An upright is wanted for the operator's corner of a test station. All heights are from the floor.

It fastens to the side of a conveyor beam, which is flat from 782 to 878 mm, at 805 and 858 mm. A level beam, 45 mm square, lies on its top end with its underside at 2,112.5 mm. On the way up it carries a control cabinet of about 14 kg on its front face (M8 at 1,675, 1,755 and 1,835 mm), an air hose clip on the same face (858 mm), and two small bins on its left face (1,040, 1,095, 1,228 and 1,283 mm). Each site will want some of these moved.

The top beam also passes on a bending moment of 120 N m until it is tied to the roof. Up to 8 mm of lean is fine for that time. It stands indoors. Two a year.

Eleven fixings, counting one for the top beam, at heights that change from site to site call for slots, not holes. I use a 45 × 45 mm profile in 6063-T6 with a 10 mm slot in every face. Nuts slide to any height, so the post needs no drilling and no paint.

It is sawn square to 1,332.5 mm. That puts its foot at 780 mm, 25 mm below the lower fixing and close to where the flat of the conveyor beam begins. Its upper end carries the top beam directly.

The size follows from the lean. The section has a second moment of about 19 cm⁴, and 1,254 mm stand free above the upper fixing. So 120 N m gives 120,000 × 1,254² / (2 × 70,000 × 190,000) = 7 mm, inside the 8 mm allowed. The stress is only about 14 N/mm², so stiffness decides, not strength.

The model, in FreeCAD:

```python
"""Front frame post.

Z runs up from the post's foot, which is 780 mm above the floor. Of PROFILES, only this post's length is used.
"""

import FreeCAD as App
import Part
from FreeCAD import Vector

UP = Vector(0, 0, 1)
RIGHT = Vector(1, 0, 0)
BACK = Vector(0, 1, 0)
BOTH = (-1, 1)
CHAIN_Y = 480
BEAM_TUBE = (60, 120, 8)
BEAM_FACE = CHAIN_Y + BEAM_TUBE[0] / 2
PROFILE, SLOT, SLOT_LIP, SLOT_DEPTH = 45, 10, 6, 12.5
FRAME_X = 745
FRAME_FROM = 780
ARM_Z = 2135
SIDE_BEAM_FROM = -800
ARM_Y, ARM_FROM, UPRIGHT_X, CROSSBAR_Z, CROSSBAR_X, STUB_FROM = -125, -20, 48, 1405, (-300, 485), -400
TOP_STUB_X = 25
HANGER_Y = 192
HALF = PROFILE / 2
FRAME_Y, UPRIGHT_Y = BEAM_FACE + HALF, ARM_Y + HALF
BOOTH_H = 2400
PROFILES = {  # start, direction, length
    "Front frame post": ((FRAME_X, -FRAME_Y, FRAME_FROM), UP, ARM_Z - HALF - FRAME_FROM),
    "Rear frame post": ((FRAME_X, FRAME_Y, FRAME_FROM), UP, ARM_Z - HALF - FRAME_FROM),
    "Side beam": ((FRAME_X, SIDE_BEAM_FROM, ARM_Z), BACK, FRAME_Y + HALF - SIDE_BEAM_FROM),
    "Arm beam": ((ARM_FROM, ARM_Y, ARM_Z), RIGHT, FRAME_X - HALF - ARM_FROM),
    "Arm upright": ((UPRIGHT_X, UPRIGHT_Y, CROSSBAR_Z + HALF), UP, ARM_Z - CROSSBAR_Z - PROFILE),
    "Crossbar": ((CROSSBAR_X[0], UPRIGHT_Y, CROSSBAR_Z), RIGHT, CROSSBAR_X[1] - CROSSBAR_X[0]),
    "Crossbar stub": ((CROSSBAR_X[0] - HALF, STUB_FROM, CROSSBAR_Z), BACK, UPRIGHT_Y + HALF - STUB_FROM),
    "Top stub": ((TOP_STUB_X, ARM_Y - PROFILE, ARM_Z + PROFILE), BACK, HANGER_Y + HALF - ARM_Y + PROFILE),
    "Hanger": ((TOP_STUB_X, HANGER_Y, ARM_Z + PROFILE + HALF), UP, BOOTH_H - ARM_Z - PROFILE - HALF),
}
SLOT_OUTLINE = [(SLOT / 2, 0), (SLOT / 2, SLOT_LIP), (SLOT, SLOT_LIP), (SLOT, SLOT_LIP + 2.5), (6, SLOT_DEPTH)]  # half width, depth


def rounded_rectangle(width, height, radius, x=0, y=0):
    """A face centred on (x, y)."""
    dx, dy = width / 2 - radius, height / 2 - radius
    corners = [(dx, dy, 0), (-dx, dy, 90), (-dx, -dy, 180), (dx, -dy, 270)]
    arcs = [Part.makeCircle(radius, Vector(x + cx, y + cy, 0), UP, a, a + 90) for cx, cy, a in corners]
    edges = []
    for k in range(4):
        edges += [Part.makeLine(arcs[k - 1].Vertexes[-1].Point, arcs[k].Vertexes[0].Point), arcs[k]]
    return Part.Face(Part.Wire(edges))


def profile_section(cells):
    """The slotted section, one or two squares wide."""
    centres = [(k - (cells - 1) / 2) * PROFILE for k in range(cells)]
    points = [Vector(x, y, 0) for x, y in [*[(-x, y) for x, y in SLOT_OUTLINE[::-1]], *SLOT_OUTLINE]]
    slot = Part.Face(Part.makePolygon(points + points[:1]))
    mouths = [(x, s * HALF, 90 + 90 * s) for x in centres for s in BOTH] + [(s * cells * HALF, 0, 90 * s) for s in BOTH]

    cuts = [slot.rotated(Vector(0, 0, 0), UP, angle).translated(Vector(x, y, 0)) for x, y, angle in mouths]
    cuts += [Part.Face(Part.Wire(Part.makeCircle(SLOT / 2, Vector(x, 0, 0)))) for x in centres]
    cuts += [
        rounded_rectangle(7, 7, 1.5, sx * (cells * PROFILE - 12.5) / 2, sy * (PROFILE - 12.5) / 2)
        for sx in BOTH
        for sy in BOTH
    ]
    if cells == 2:
        cuts.append(rounded_rectangle(19, PROFILE - 6, 2))
    return rounded_rectangle(cells * PROFILE, PROFILE, 3).cut(cuts).Faces[0]


piece = "Front frame post"
cells = 1

result = profile_section(cells).extrude(UP * PROFILES[piece][2])
Part.show(result)
```
